This pipe takes up to 4 L/min of air from a fitting in a bioreactor's lid down to a bubbling ring under the stirrer, and also carries that ring. With depths from the lid's top face and radii from the stirrer's axis, it starts upright in an 8.1 mm socket whose floor is 12 mm down at 69 mm radius, and meets the ring's 8 mm tube, centred 345 mm down at 25 mm radius, from outside and 25° above level, over a 5 mm inlet. The blades sweep to 35 mm radius and reach 327 mm down, the glass wall stands at 80 mm, and the 300 made each year sit in culture and are steamed at 121 °C.

The air has to get from beside the stirrer to beneath it, so the pipe runs straight down near the glass and turns in only near its foot, to pass under the blades. At 69 mm radius an 8 mm pipe keeps 7 mm from the glass and 30 mm from the blades.

A single 65° bend does the turn. Its 16 mm radius is two pipe diameters, which thin tube can take without flattening much. The lower leg then slopes down all the way to the ring, so liquid in the pipe runs on and does not lie in a low spot.

The tube is 316L with a 1 mm wall, enough for TIG welding at both ends. Its 6 mm bore passes the air at 66,700 / 28.3 = 2,400 mm/s, or 2.4 m/s.

The lower end is cut to an 8.1 mm hollow that fits round the ring's tube. It stops 2.5 mm short of the ring's centre line, so no thin horns wrap round the tube.

CAD program (CadQuery, mm):

```python
"""Sparger pipe."""

from math import cos, radians, sin, tan
import cadquery as cq

PLAY = 0.1  # of the ring's tube in the pipe's hollow, on the diameter
PLATE_T = 11
SMALL_R = 69
FLANGE_T = 3
FLANGE_Z = -PLATE_T - FLANGE_T
PIPE_D, PIPE_WALL, PIPE_BEND, PIPE_TURN = 8, 1, 16, 65
RING_R = 25
RING_Z = -345
PIPE_SOCKET, PIPE_SHORT = 2, 2.5  # the pipe ends short of the ring's centre line
PIPE_TOP_Z = FLANGE_Z + PIPE_SOCKET
PIPE_KNEE_Z = RING_Z + (SMALL_R - RING_R) / tan(radians(PIPE_TURN))
PIPE_WAY = (sin(radians(PIPE_TURN)), 0, cos(radians(PIPE_TURN)))  # from the ring to the knee

bend_leg = PIPE_BEND * tan(radians(PIPE_TURN / 2))  # from the knee to each end of the bend

path = (
    cq.Workplane("XZ")
    .moveTo(SMALL_R, PIPE_TOP_Z)
    .lineTo(SMALL_R, PIPE_KNEE_Z + bend_leg)
    .tangentArcPoint(
        (SMALL_R - bend_leg * PIPE_WAY[0], PIPE_KNEE_Z - bend_leg * PIPE_WAY[2]),
        relative=False,
    )
    .lineTo(RING_R + PIPE_SHORT * PIPE_WAY[0], RING_Z + PIPE_SHORT * PIPE_WAY[2])
)

pipe = (
    cq.Workplane("XY", origin=(SMALL_R, 0, PIPE_TOP_Z))
    .circle(PIPE_D / 2)
    .circle(PIPE_D / 2 - PIPE_WALL)
    .sweep(path)
)

ring_bore = (
    cq.Workplane("XZ", origin=(RING_R, 0, RING_Z))
    .circle((PIPE_D + PLAY) / 2)
    .extrude(PIPE_D, both=True)
)

result = pipe.cut(ring_bore)
```
